- Underside of a survey drone's right wing panel, from leading to trailing edge. The upper skin meets it at both; rigid foam, ribs and webs support it from inside.
- Datum: x aft, y outboard from the centreline.
- Section: 3% camber. At y 165: chord 460, 13% thick, leading edge x -245. At y 2080: 245, 12%, x -135. Straight between. The finished trailing edge is 2.2 mm thick, for both skins and the bond.
- Air load: about 1.2 kPa at 3 g. The spar and tubes inside carry bending, and the tubes carry twist as far as y 651. Outboard of that the two skins, bonded to each other and to the webs, carry the twist.
- Must clear or admit:
  - aileron, y 1252 to 1948, hinged at x 60, with 3 mm free at each end
  - flush covers 94 x 173 mm at (-12, 506.5) and 94 x 86 mm at (-12, 1549)
  - two 18 mm bosses at (-140, 625) and (75, 625)
  - motor leads at x -36 and 6, y 625
  - wing tip's screws at (-110, 2074) and (20, 2074)
- Smooth outside; sun and rain. 40 a year.

Foam backs the skin and the spar carries the wing's bending, so the skin has to hold its shape, pass 1.2 kPa inward and, outboard of y 651, carry twist together with the upper skin. Out there 1.2 kPa on 0.465 m2 lifts with 560 N. Even 80 mm off the spar that is 45 N m, and round the 11 500 mm2 between the leading edge and the rear web at x 40 it puts 2 MPa of shear into a 1 mm skin, against about 35 MPa at yield. That allows 1 mm polycarbonate, drawn into a female mould so that the outside takes the mould's finish. The form is shallow with no undercut. Bare polycarbonate yellows and turns brittle in the sun, so the outside is then painted white, with a paint that doesn't attack it. A laminate would be stiffer, but would need laying up by hand for every wing.

Two 1 mm skins and 0.2 mm of glue also make up the 2.2 mm trailing edge. At leading edge and tip the skin stops 0.09 mm short, for glue in the butt joints.

All openings are routed or drilled afterwards. Each cover gets 0.5 mm all round and each boss a 19 mm hole. The leads share one opening of 80 x 34 mm with 10 mm corners, because sharp corners start cracks in polycarbonate. The aileron's cut-out begins at x 54.5 and runs from y 1249 to 1951.

The model, in build123d:

```python
"""Right lower skin."""

import math
from functools import cache
from build123d import *

SUB = Mode.SUBTRACT
BUTT = 0.09  # what a skin stops short of a butt joint, for the glue
RIB = 4
WING_ROOT, WING_END = (165, -245, 460, 0.13), (2080, -135, 245, 0.12)
WING_Z, CAMBER, WING_SKIN, EDGE = 593, 0.03, 1, 1.1  # the section
ROOT_Y = WING_ROOT[0]
END_Y = WING_END[0]
SPIGOT = 12
INNER_RIB_Y, BOOM_RIB_YS, HINGE_RIB_YS = 410, (599, 645), (1245, 1598, 1951)  # inboard faces
HINGE_X = 60
HINGE_GAP = 5.5
AILERON_PLAY = 3  # at each end, for the heat of the sun
AILERON_YS = (HINGE_RIB_YS[0] + RIB + AILERON_PLAY, HINGE_RIB_YS[2] - AILERON_PLAY)
BAY_X, BAY_W = -12, 102
ESC_BAY, SERVO_BAY = (INNER_RIB_Y + RIB, BOOM_RIB_YS[0]), (1500, HINGE_RIB_YS[1])
TIP_SCREW_XS = (-110, 20)
BOOM_Y = 625
HARDPOINTS = ((-140, 572), (75, 580))
HARDPOINT_BOSS = (18, 16)
LEAD_XS = (-36, 6)


def rod(a, b, d):
    a, b = Vector(a), Vector(b)
    return Solid.make_cylinder(d / 2, (b - a).length, Plane(a, z_dir=b - a))


def curve(points, closed=False):
    return Edge.make_spline(list(points), periodic=closed, parameters=list(range(len(points) + closed)))


def loop(*edges):
    """A closed wire through the edges, with a line across each gap."""
    chain = []
    for a, b in zip(edges, edges[1:] + edges[:1]):
        chain.append(a)
        if (a @ 1 - b @ 0).length > 1e-4:
            chain.append(Edge.make_line(a @ 1, b @ 0))
    return Wire(chain)


def steps(a, b, count):
    return [a + (b - a) * k / count for k in range(count + 1)]


def solve(function, low, high):
    """Where function changes its sign between low and high."""
    sign = function(low) > 0
    for _ in range(30):
        middle = (low + high) / 2
        low, high = (middle, high) if (function(middle) > 0) == sign else (low, middle)
    return (low + high) / 2


def under(spots, start, end, d):
    """A cylinder under each spot, from one depth to another."""
    return [rod(p - n * start, p - n * end, d) for p, n in spots]


def foil(le, chord, thick, camber, u, depth=0.0):
    """x and height of a section of the NACA four-digit kind: u runs from -1 (trailing edge, below) by 0 (leading edge) to 1."""
    def at(u):
        s, r = u * u, abs(u)
        half = 5 * thick * chord * (0.2969 * r - 0.126 * s - 0.3516 * s ** 2 + 0.2843 * s ** 3 - 0.1036 * s ** 4) + EDGE * s
        return complex(le + chord * s, 4 * camber * chord * s * (1 - s) * (1.3 - 0.62 * s) + math.copysign(half, u))
    way = at(u + 1e-5) - at(u - 1e-5)
    return at(u) - 1j * way / abs(way) * depth


def wing_point(y, u, depth=0.0):
    f = (y - ROOT_Y) / (END_Y - ROOT_Y)
    p = foil(*WING_ROOT[1:], CAMBER, u, depth) * (1 - f) + foil(*WING_END[1:], CAMBER, u, depth) * f
    return Vector(p.real, y, WING_Z + p.imag)


def wing_u(x, y, way, depth=0.0):
    return solve(lambda u: wing_point(y, u, depth).X - x, 0.1 * way, way)


def skin_section(point, way):
    """One skin of a panel: from the leading edge aft along the outside, and back along the inside."""
    def face(depth):
        start = solve(lambda u: (point(u, depth) - point(0, depth)).length - BUTT, 0, 0.05 * way)
        return [point(u, depth) for u in steps(start, way, 20)]
    return loop(curve(face(0)), curve(face(WING_SKIN)[::-1]))


@cache
def wing_skin(way):
    return Solid.make_loft([skin_section(lambda u, depth: wing_point(y, u, depth), way) for y in (ROOT_Y, END_Y - BUTT)], True)


def aileron_gap():
    with BuildSketch() as gap:
        with Locations((HINGE_X - HINGE_GAP + 100, sum(AILERON_YS) / 2)):
            RectangleRounded(200, AILERON_YS[1] - AILERON_YS[0] + 2 * AILERON_PLAY, 1.6)
    return gap.sketch


def cover_size(bay):
    return BAY_W - 8, bay[1] - bay[0] - 12


def lower_openings():
    with BuildSketch() as holes:
        for bay in (ESC_BAY, SERVO_BAY):
            with Locations((BAY_X, sum(bay) / 2)):
                RectangleRounded(*(size + 1 for size in cover_size(bay)), 8.5)
        with Locations(*[(x, BOOM_Y) for x, _ in HARDPOINTS]):
            Circle(HARDPOINT_BOSS[0] / 2 + 0.5)
        with Locations((sum(LEAD_XS) / 2, BOOM_Y)):
            RectangleRounded(80, 34, 10)
    return holes.sketch


def wing_spot(x, y, way):
    """A point of the wing's outside and its outward normal."""
    u = wing_u(x, y, way)
    return wing_point(y, u), (wing_point(y, u) - wing_point(y, u, 1)).normalized()


TIP_SPOTS = [wing_spot(x, END_Y - SPIGOT / 2, -1) for x in TIP_SCREW_XS]


@cache
def make_right_lower_skin():
    with BuildPart() as skin:
        add(wing_skin(-1))
        extrude(Pos(0, 0, WING_Z - 50) * (aileron_gap() + lower_openings()), amount=100, mode=SUB)
        add(under(TIP_SPOTS, -2, 3, 2.6), mode=SUB)
    return skin.part


result = make_right_lower_skin()
```
